Front cover for the torso of a 1,750 mm tall humanoid robot, 50 a year. Heights are above the floor; x is from the middle, y is back from a plane 12 in front of the shoulder axis.

- It fixes to a 6 mm plate whose front face is at y = −45. Screws for plastic, 2.9 in diameter, come through the plate from behind at x ±56 (height 1,108), ±84 (1,300) and ±36 (1,412).
- A rear cover meets it at y = 70 up to height 1,380, and at y = 12 above.
- The arms swing outside x = ±150, but the shoulders reach in to ±135 and need openings from about y = −68 back, at heights 1,291 to 1,444.
- A camera 90 × 25 looks out at height 1,245, its front at y = −110. A lamp 70 × 12 shines out at 1,305.
- Cooling air leaves at the bottom front.
- Hoist posts, 13 across flats, stand at x ±97, y = 12.
- The neck rises through the top in a collar, about 160 wide at height 1,465, which reaches forward to about y = −76 at 1,440.
- A belt round the waist ends below the cover, at height 1,087.
- Nine separate panels are glued to its face.
- No screws may show from the front.

A large curved cover with many openings, wanted fifty times a year, suits nylon powder printing: no mould, and undercuts cost nothing in tooling. It is PA12, painted white, with a 3 mm wall.

The screws come from behind, so six 10 mm bosses run from the plate at y = −45 forward to the skin. Each has a 2.3 mm pilot hole, 10 deep. The front stays free of heads.

The chest is 292 mm across at its widest, inside the arms' ±150. The camera's opening is 0.8 mm larger all round than the camera. Under it, a slot 6 mm high lets the air out. The strip left below the slot is only 2 mm high and 1.8 mm thick over a length of 88 mm, and by itself would break at a push of about 5 N in its middle. So a lip runs along its inside, 2 mm high and at least 6.6 mm deep under the slot, 7.6 in its middle, and goes on 10 mm past both ends of the slot, where it is 4 mm high. That raises the breaking push to about 64 N from the front, where the thin wall lets the strip's ends turn, but only to about 25 N from above or below. Those 25 N would bend the strip by some 9 mm, so once the belt is on, 1 mm below, it catches a push from above. Half-round notches, 16.5 mm across, in the upper rear edge clear the hoist posts. The neck's opening leaves 0.4 mm round the collar.

Each panel lies in a recess 1.2 mm deep and 0.4 mm larger all round, which places it for gluing. Under the lamp's panel the wall is cut away, leaving a 3 mm ledge, so the light passes while the panel still has a seat.

CAD program (CadQuery, mm):

```python
"""Chest shell."""

import math
import cadquery as cq

LEFT, RIGHT = 1, -1
FAR = 400  # reach of a cut that goes right through


def paired(*spots):
    """The spots, then their mirror images in reverse: half an outline becomes a whole one."""
    return [*spots, *((-u, *rest) for u, *rest in reversed(spots))]


def even_sided(*rows):
    """Rows of a symmetric body, from z, half width, y from, y to and the corner cuts."""
    return tuple((z, -half, half, *rest) for z, half, *rest in rows)


TRUNK_Y = 12
NECK_Z = 1570
FRAME_Y = 51
FRAME_PLATE = 6
FRONT_FACE = TRUNK_Y - FRAME_Y - FRAME_PLATE
DECK_Z = 1432
HOIST_POST, HOIST_POSTS = 13, paired((97, TRUNK_Y))  # M8 sockets for the eye bolts of a hoist or a fall-arrest gantry
CHEST_SCREWS = paired((56, 1108), (84, 1300), (36, 1412))
CAMERA = (90, 25)
BELLY_CAMERA = (-85, 1245)

WALL, SEAM = 3, 0.8
REBATE = 1.2

# A row is z, x from, x to, y from, y to, and how much the front and the rear corners are cut in x and y.
NECK = even_sided((1424, 96, -78, 85, 34, 30, 36, 28), (1450, 86, -68, 81, 40, 36, 36, 28), (1480, 66, -56, 65, 37, 33, 37, 35),
                  (1510, 54, -51, 56, 31, 30, 31, 31), (1535, 51, -49, 54, 30, 30, 30, 30), (1562, 50, -46, 54, 29, 29, 29, 29))
TORSO = even_sided((1088, 102, -80, 96, 30, 29, 26, 26), (1140, 108, -92, 98, 36, 42, 26, 26), (1210, 123, -105, 100, 48, 48, 30, 28),
                   (1265, 142, -116, 102, 54, 46, 36, 32), (1300, 146, -122, 102, 54, 46, 38, 34), (1350, 139, -113, 102, 46, 46, 34, 30),
                   (1405, 134, -96, 98, 44, 46, 32, 30), (1436, 132, -80, 90, 44, 40, 34, 32), (1456, 128, -50, 68, 40, 26, 36, 26),
                   (1467, 108, -22, 42, 26, 12, 26, 12))

# Panels that lie in a rebate of the shell: azimuth in degrees round from the front, toward +x,
# how far out from the body's axis it begins, and its corners as seen from there.
CHEST_PLATE = (0, 0, paired((60, 1322, 40), (100, 1332, 12), (76, 1400, 12)))
LIGHT_BAR = (0, 0, paired((42, 1297, 1), (32, 1310, 2)))
LIGHT_BAR_LAP = 3  # the shell has a window under it, and the panel laps its edge by so much
BELLY_FRAME = (0, 0, paired((71, 1080), (54, 1099), (49, 1262, 14)))
BELLY_BEZEL = (0, 0, paired((77, 1080), (58.5, 1101), (53.5, 1267, 18)))
FLANK = (55, 10, ((6, 1080), (103, 1080), (112, 1200, 200), (124, 1274, 3), (102, 1280, 2), (90, 1258, 2), (20, 1252, 6), (-4, 1224, 6), (-2, 1160, 200)))
FLANK_TRIM = (55, 10, ((-6, 1080), (4.5, 1080), (-3.5, 1160, 200), (-5.5, 1225, 6), (19, 1253.5, 6), (89, 1259.5, 2), (98, 1276, 2), (12, 1275, 6), (-17, 1234, 6), (-14, 1160, 200)))
FLANK_TRIM = (FLANK_TRIM[0], 0, FLANK_TRIM[2])
ARMHOLE = (90, 60, ((-76, 1420, 12), (-85, 1372, 40), (-78, 1310, 30), (-24, 1280, 30), (10, 1281, 2), (10, 1459, 2), (-14, 1459, 20)))  # on the chest shell only
ARMHOLE_OPENING = ((-66, 1396, 14), (-68, 1322, 30), (-22, 1291, 30), (50, 1293, 30), (78, 1334, 30), (78, 1426, 12), (44, 1444, 20), (-10, 1444, 20))
TORSO_SPLIT = [(-FAR, 1000), (70, 1000), (70, 1380), (TRUNK_Y, 1380), (TRUNK_Y, 1500), (-FAR, 1500)]
COLLAR = 4
BELLY_VENT = paired((44, 1090, 1), (48, 1096, 1))
VENT_LIP = [(-58, -FAR), (58, -FAR), (58, -69.5), (-58, -69.5)]  # in x, y: it stiffens the thin strip under the vent
BOSS_D = 10
PILOT = 2.3


def outline(workplane, corners, grow=0):
    """A polygon through (u, v) or (u, v, corner radius), grown all round by grow."""
    if sum(a[0] * b[1] - a[1] * b[0] for a, b in zip(corners, [*corners[1:], corners[0]])) < 0:
        corners = corners[::-1]
    points, turns = [cq.Vector(c[0], c[1]) for c in corners], []
    for k, (p, corner) in enumerate(zip(points, corners)):
        a, b = (p - points[k - 1]).normalized(), (points[(k + 1) % len(points)] - p).normalized()
        turn = math.atan2(a.cross(b).z, a.dot(b))
        p = p + cq.Vector(a.y + b.y, -a.x - b.x) * (grow / (1 + a.dot(b)))
        r = max(corner[2] + grow * math.copysign(1, turn), 0) if len(corner) > 2 else 0
        leg = r * math.tan(abs(turn) / 2)
        turns.append([p - a * leg, p + (b - a).normalized() * (r / math.cos(turn / 2) - r), p + b * leg] if r else [p])
    sketch = workplane.moveTo(turns[-1][-1].x, turns[-1][-1].y)
    for turn in turns:
        sketch = sketch.lineTo(turn[0].x, turn[0].y)
        if len(turn) > 1:
            sketch = sketch.threePointArc(turn[1], turn[2])
    return sketch.close()


def contour(row, soft):
    """The closed curve of one row: an octagon with blended corners."""
    z, x0, x1, y0, y1, fx, fy, bx, by = row
    corners = [cq.Vector(x, y, z) for x, y in ((x0 + bx, y1), (x0, y1 - by), (x0, y0 + fy), (x0 + fx, y0),
                                               (x1 - fx, y0), (x1, y0 + fy), (x1, y1 - by), (x1 - bx, y1))]
    poles = []
    for k, c in enumerate(corners):
        a, b = c + (corners[k - 1] - c) * soft, c + (corners[(k + 1) % 8] - c) * soft
        poles += [(corners[k - 1] + c) / 2, *(a * (1 - t) ** 2 + c * (2 * t * (1 - t)) + b * t ** 2 for t in (soft / 2, 0.5, 1 - soft / 2))]
    points = [(poles[k - 1] + p * 4 + poles[(k + 1) % len(poles)]) / 6 for k, p in enumerate(poles)]
    return cq.Wire.assembleEdges([cq.Edge.makeSpline(points, periodic=True, parameters=list(range(len(points) + 1)))])


def evened(rows, count):
    """Rows at even steps, on curves that pass through the given ones and never overshoot them."""
    steps = [math.hypot(b[0] - a[0], max(abs(v - u) for u, v in zip(a[1:5], b[1:5]))) for a, b in zip(rows, rows[1:])]
    rates = [[(v - u) / h for u, v in zip(a, b)] for a, b, h in zip(rows, rows[1:], steps)]
    slopes = [rates[0], *([2 * p * q / (p + q) if p * q > 0 else 0 for p, q in zip(a, b)] for a, b in zip(rates, rates[1:])), rates[-1]]
    out = []
    for i in range(count):
        s, k = i * sum(steps) / (count - 1), 0
        while k < len(steps) - 1 and s > steps[k]:
            s, k = s - steps[k], k + 1
        t, h = s / steps[k], steps[k]
        out.append([(1 + 2 * t) * (1 - t) ** 2 * a + t * (1 - t) ** 2 * h * p + t * t * (3 - 2 * t) * b + t * t * (t - 1) * h * q
                    for a, b, p, q in zip(rows[k], rows[k + 1], slopes[k], slopes[k + 1])])
    return out


def skin(form, depth=0, soft=0.35):
    """The form's body, or what lies deeper than depth under its surface; that runs past the open ends.

    A soft of 0.5 is fully rounded, less leaves facets.
    """
    rows, last = [], len(form) - 1
    for k, row in enumerate(form):
        a, b = form[max(k - 1, 0)], form[min(k + 1, last)]
        sides = [row[i] + depth * math.hypot(1, (b[i] - a[i]) / (b[0] - a[0])) * (1 if i % 2 else -1) for i in range(1, 5)]
        past = depth / 10 * ((k == last) - (k == 0))
        rows.append((row[0] + past, *sides, *(cut - depth * (2 - math.sqrt(2)) for cut in row[5:])))
    return cq.Workplane(obj=cq.Solid.makeLoft([contour(row, soft) for row in evened(rows, min(2 * len(rows), 20))]))


def region(inset, grow=0, side=LEFT):
    """The space in front of a panel, or of its twin on the other side."""
    azimuth, start, corners = inset
    angle = math.radians(side * azimuth)
    normal = cq.Vector(math.sin(angle), -math.cos(angle), 0)
    plane = cq.Plane(normal * start, cq.Vector(math.cos(angle), math.sin(angle), 0), normal)
    return outline(cq.Workplane(plane), [(side * u, *rest) for u, *rest in corners], grow).extrude(FAR - start)


# The torso hollowed to a wall, with a boss from each seat out to it
bosses = cq.Workplane("XZ", origin=(0, FRONT_FACE, 0)).pushPoints(CHEST_SCREWS).circle(BOSS_D / 2).extrude(FAR)
roof = cq.Workplane("XY", origin=(0, 0, TORSO[-1][0] - WALL)).circle(FAR).extrude(2 * WALL)
lip_z = TORSO[0][0] - WALL
lip = (
    cq.Workplane("XY", origin=(0, 0, lip_z))
    .polyline(VENT_LIP)
    .close()
    .extrude(BELLY_VENT[0][1] + 2 - lip_z)  # the vent cuts its middle down to the strip's height
)
hollow = skin(TORSO, WALL).cut(bosses).cut(roof).cut(lip)
part = skin(TORSO).cut(hollow)

# Keeps what lies before the parting line, drawn in y, z
part = part.intersect(cq.Workplane("YZ").polyline(TORSO_SPLIT).close().extrude(FAR, both=True))

# Neck opening, hoist posts and armholes
part = part.cut(skin(NECK, -COLLAR - SEAM / 2, soft=0.5))
part = part.cut(
    cq.Workplane("XY", origin=(0, 0, DECK_Z))
    .pushPoints(HOIST_POSTS)
    .circle((HOIST_POST + 3.5) / 2)
    .extrude(NECK_Z - DECK_Z)
)
armhole = outline(cq.Workplane("YZ", origin=(96, 0, 0)), ARMHOLE_OPENING).extrude(FAR - 96)
part = part.cut(armhole).cut(armhole.mirror("YZ"))

# Rebates for the panels
core = skin(TORSO, REBATE)
for inset in (CHEST_PLATE, LIGHT_BAR, BELLY_FRAME):
    part = part.cut(region(inset, SEAM / 2).cut(core))
for side in (LEFT, RIGHT):
    for inset in (FLANK, FLANK_TRIM, ARMHOLE):
        part = part.cut(region(inset, SEAM / 2, side).cut(core))
part = part.cut(region(LIGHT_BAR, -LIGHT_BAR_LAP))

# Shallow facet round the belly frame
part = part.cut(region(BELLY_BEZEL).cut(skin(TORSO, 0.6)))

# For the camera and the cooling air
part = part.cut(
    cq.Workplane("XZ", origin=(0, BELLY_CAMERA[0] + 5, BELLY_CAMERA[1]))
    .slot2D(CAMERA[0] + 2 * SEAM, CAMERA[1] + 2 * SEAM)
    .extrude(FAR)
)
part = part.cut(outline(cq.Workplane("XZ"), BELLY_VENT).extrude(FAR))

# For tapping screws that come from inside
part = part.cut(
    cq.Workplane("XZ", origin=(0, FRONT_FACE, 0)).pushPoints(CHEST_SCREWS).circle(PILOT / 2).extrude(10)
)

result = part
```
